Design the arm of a transfer unit that swings thin solar cells between stations. Each unit has three, set in a T, so 120 a year.

Everything counts from the swing axis, on the hub's top face. The hub is 132 mm across and has M6 threads at 42 and 57 mm along the arm. Two 5 mm dowels stand in it, at 34 mm out and 11 mm to one side, and at 58 mm out and 11 mm to the other. A fixed cup of 44 mm diameter fills the centre.

On top the arm carries a vacuum ejector, with M4 screws at 97 and 127 mm, and an adjustable plate for the gripping head, with M5 screws at 152 and 172 mm. The head pushes down with up to 100 N through four suction cups, two at 257 mm and two at 313 mm. An arm must come off and return to the same place.

The worst moment comes when the outer cups alone press on something solid. At the outer screw, 100 N x (313 - 57) mm = 25.6 N m. A bar of 36 x 12 mm, less its holes there, has a modulus of 585 mm³, so it sees 44 MPa. That is little for 6061-T6, and aluminium keeps the swinging mass low.

The arm is milled from plate in two set-ups. It runs from 26 to 195 mm. The inner end clears the cup by 4 mm, and with a half width of 18 mm the three arms don't meet.

Two M6 clearance holes clamp it, and two dowel holes place it. These are 5.02 mm, slightly over the pins, so the arm lifts off while the dowels stay in the hub. Lying on opposite sides of the centre line, they also hold its angle.

The M4 and M5 holes for ejector and head plate are threaded right through, with no nuts underneath.

The part in CadQuery (millimetres):

```python
"""Arm. x counts from the swing axis; z = 0 is the arm's upper face, and the hub's top face lies at z = -12."""

import cadquery as cq

CLEAR = {3: 3.4, 4: 4.5, 5: 5.5, 6: 6.6, 8: 9, 10: 11}
ARM_W = 36
ARM_T = 12
ARM_R = (26, 195)
ARM_BOLTS = (42, 57)
ARM_PINS = ((34, -11), (58, 11))
ARM_PIN_HOLE = 5.02  # the dowels are tight in the hub, and an arm lifts off them
SLIDER_BOLTS = (152, 172)
EJECTOR_R = 112
EJECTOR_FIX = 15

result = (
    cq.Workplane("XY")
    .center(sum(ARM_R) / 2, 0)
    .rect(ARM_R[1] - ARM_R[0], ARM_W)
    .extrude(-ARM_T)
    .edges("|Z")
    .fillet(3)
    .faces(">Z")
    .workplane(origin=(0, 0, 0))
    .pushPoints([(x, 0) for x in ARM_BOLTS])
    .hole(CLEAR[6])
    .pushPoints(ARM_PINS)
    .hole(ARM_PIN_HOLE)
    .pushPoints([(EJECTOR_R - EJECTOR_FIX, 0), (EJECTOR_R + EJECTOR_FIX, 0)])
    .hole(4)
    .pushPoints([(x, 0) for x in SLIDER_BOLTS])
    .hole(5)
)
```
